Each end of a robot's levelling rod needs a fitting that joins a pivot bearing to the rod's tube and passes on 10 kN of push or pull. Measured from the pivot's axis, the tube, 50 mm square outside and 42 inside, begins at 331 mm and has cross holes of 10.2 mm at 355 and 395; the bearing is 40 by 68 by 38 mm, its outer ring is 37 wide, and the ring has to be held endwise. The robot's bearing caps have six M5 screws on an 84 mm circle, the first 30° from the rod's line. On the cap's side the fitting also offers a spare M8 thread, 14 mm deep, on a boss 85 mm from the pivot's axis. Yearly need is 600, for dusty halls.

An eye that runs out into a square shank is a simple shape for sand casting, in A356 brought to T6. The eye is 108 mm across, which leaves 20 mm round the bearing, and 60 wide. It is bored to 68 mm from one side, down to a 10 mm lip; a cap holds the ring from the other.

The solid shank is drawn to end at least 4 mm short of the tube, so that the load goes through the two M10 cross bolts and not through an uneven butt joint. A spigot reaches 89 mm into the tube. Of its sides, only the two under the bolts are milled, to 41.8 mm, so that the tube's walls are backed when the bolts are tightened. The other way it is 39 mm and stays as cast.

On these two unmilled sides the shank's end stays as cast too, at 327 mm, which leaves 4 mm. A shoulder at 330 mm would leave 1 mm, and that is too little there: a sand casting of this length can come out more than 1 mm too long. The tube would then butt against it, and the bolts wouldn't go in.

At a bolt hole 41.8 × 28.1 = 1,175 mm² remain, as the draft takes 0.7 mm off the spigot's mean width, and 10 kN gives 8.5 MPa.

CAD program (CadQuery, mm):

```python
"""Rod eye."""

import math
import cadquery as cq

DRAFT = 2
STOCK = 3  # machining allowance of the castings
EDGE_BREAK = 0.5  # the chamfer on cut edges that a hand meets
TIP_OFF = 1
PITCH = {3: 0.5, 4: 0.7, 5: 0.8, 6: 1, 8: 1.25, 10: 1.5, 12: 1.75, 16: 2, 20: 2.5}
PIN_D = 40
EYE_D = 108
EYE_W = 60
EYE_LIP = 10
EYE_LIP_D = 61
EYE_BEARING = (PIN_D, 68, 38)
ROD_W = 50
ROD_WALL = 4
ROD_SHANK_L = 327  # 4 short of the tube, as the cast end can come out more than 1 too long
ROD_SPIGOT_L = 93
ROD_BOLTS = (355, 395)
ROD_BOSS, ROD_BOSS_D, ROD_BOSS_H = (85, 0), 26, 4


def rounded_box(w, h, r, centre=(0, 0)):
    return [
        (centre[0] + i * (w / 2 - r), centre[1] + j * (h / 2 - r), r)
        for i, j in ((1, 1), (-1, 1), (-1, -1), (1, -1))
    ]


def side(y):
    """The plane of a side view at y; its x and y are the link's x and z."""
    return cq.Workplane("XZ", origin=(0, y, 0))


def belt(plane, circles, grow=0):
    """A belt laid anticlockwise round circles (x, y, r); with a negative r it passes on the hollow side."""
    circles = [(x, y, r + grow) for x, y, r in circles]
    runs = []
    for (x0, y0, r0), (x1, y1, r1) in zip(circles, circles[1:] + circles[:1]):
        way = math.atan2(y1 - y0, x1 - x0) - math.asin((r1 - r0) / math.hypot(x1 - x0, y1 - y0))
        u, v = math.sin(way), -math.cos(way)
        runs.append(((x0 + u * r0, y0 + v * r0), (x1 + u * r1, y1 + v * r1)))
    outline = plane.moveTo(*runs[0][0])
    for (_, b), (c, _) in zip(runs, runs[1:] + runs[:1]):
        outline = outline.lineTo(*b).tangentArcPoint(c, relative=False)
    return outline.wire().val()


def lean(rise, draft=DRAFT):
    return rise * math.tan(math.radians(draft))


def slab(circles, half):
    """A side outline from -half to half, at full size on the parting and drafted away from it."""
    wires = [belt(side(y), circles, -lean(abs(y))) for y in (-half, 0, half)]
    return cq.Workplane(obj=cq.Solid.makeLoft(wires, True))


def turned(profile, x=0):
    """A body of revolution across the link, from points (r, y)."""
    return (
        cq.Workplane("XY", origin=(x, 0, 0))
        .polyline(profile)
        .close()
        .revolve(360, (0, 0), (0, 1))
    )


def point_of(d):
    return d / 2 / math.tan(math.radians(70))


def tap_drill(size):
    return round(size - PITCH[size], 1)


def tapped(places, size, depth):
    core, floor = tap_drill(size) / 2, depth + 3 * PITCH[size]
    tool = (
        cq.Workplane("XZ")
        .polyline([
            (0, -floor - point_of(2 * core)),
            (core, -floor),
            (core, -depth),
            (size / 2, -depth),
            (size / 2, 0),
            (0, 0),
        ])
        .close()
        .revolve(360, (0, 0), (0, 1))
        .val()
    )
    return places.cutEach(lambda loc: tool.moved(loc), True)


# The raw casting
half, spigot = ROD_W / 2, ROD_W / 2 - ROD_WALL - 1.5
y0, y1 = -EYE_W / 2 - STOCK, EYE_W / 2
eye = turned([
    (0, y0),
    (EYE_D / 2 - lean(-y0), y0),
    (EYE_D / 2, 0),
    (EYE_D / 2 - lean(y1), y1),
    (0, y1),
])

shank = slab(
    [
        (20, -half - 2, 6),
        (120, -half - 202, -200),
        (ROD_SHANK_L - 6, -half + 6, 6),
        (ROD_SHANK_L - 6, half - 6, 6),
        (120, half + 202, -200),
        (20, half + 2, 6),
    ],
    half,
)
shank = shank.faces("<Y").edges().fillet(5)
shank = shank.faces(">Y").edges().fillet(5)

# a fillet round the root of the shank
eye = (
    eye.union(shank)
    .edges(cq.selectors.BoxSelector((40, -half - 1, -34), (EYE_D / 2 + 1, half + 1, 34), boundingbox=True))
    .fillet(8)
)

eye = eye.union(
    slab(
        rounded_box(ROD_SPIGOT_L + 20, 2 * spigot, 8, (ROD_SHANK_L + ROD_SPIGOT_L / 2 - 10, 0)),
        half - 1.5,
    )
)

top, root = -half - ROD_BOSS_H, 2 - half
rod_boss = turned(
    [(0, top), (ROD_BOSS_D / 2 - lean(root - top, 10), top), (ROD_BOSS_D / 2, root), (0, root)],
    ROD_BOSS[0],
)
eye = eye.union(rod_boss.edges("%CIRCLE").fillet(2))

# The bore of the rod eye, from the side of its cap
face = -EYE_W / 2
eye = eye.cut(side(face).circle(EYE_D / 2 + 3).extrude(12))

# Breaks the edge of the round boss, whose fillet reaches its face
tip = EYE_D / 2 - lean(EYE_W / 2) + TIP_OFF
groove = turned([
    (tip + r, face - (abs(r) - EDGE_BREAK - TIP_OFF)) for r in (-2 * TIP_OFF, 0, 2 * TIP_OFF)
])
eye = eye.cut(groove.rotate((0, 0, 0), (0, -1, 0), 60))

seat, lip = EYE_BEARING[1] / 2, face + EYE_W - EYE_LIP
eye = eye.cut(
    turned([
        (0, face),
        (seat + 1, face),
        (seat, face + 1),
        (seat, lip),
        (EYE_LIP_D / 2, lip),
        (EYE_LIP_D / 2, lip + EYE_LIP + 1),
        (0, lip + EYE_LIP + 1),
    ])
)
eye = tapped(eye.copyWorkplane(side(face)).polarArray(84 / 2, 30, 360, 6), 5, 14)

eye = tapped(eye.copyWorkplane(side(top)).pushPoints([ROD_BOSS]), 8, 14)

# The flats of the spigot and its bolt holes
flat = ROD_W / 2 - ROD_WALL - 0.1
for way in (-1, 1):
    eye = eye.cut(
        cq.Workplane("XY").box(110, 12, 80).translate((ROD_SHANK_L + 54, way * (flat + 6), 0))
    )
eye = eye.copyWorkplane(side(-flat)).pushPoints([(x, 0) for x in ROD_BOLTS]).hole(10.2)

result = eye
```
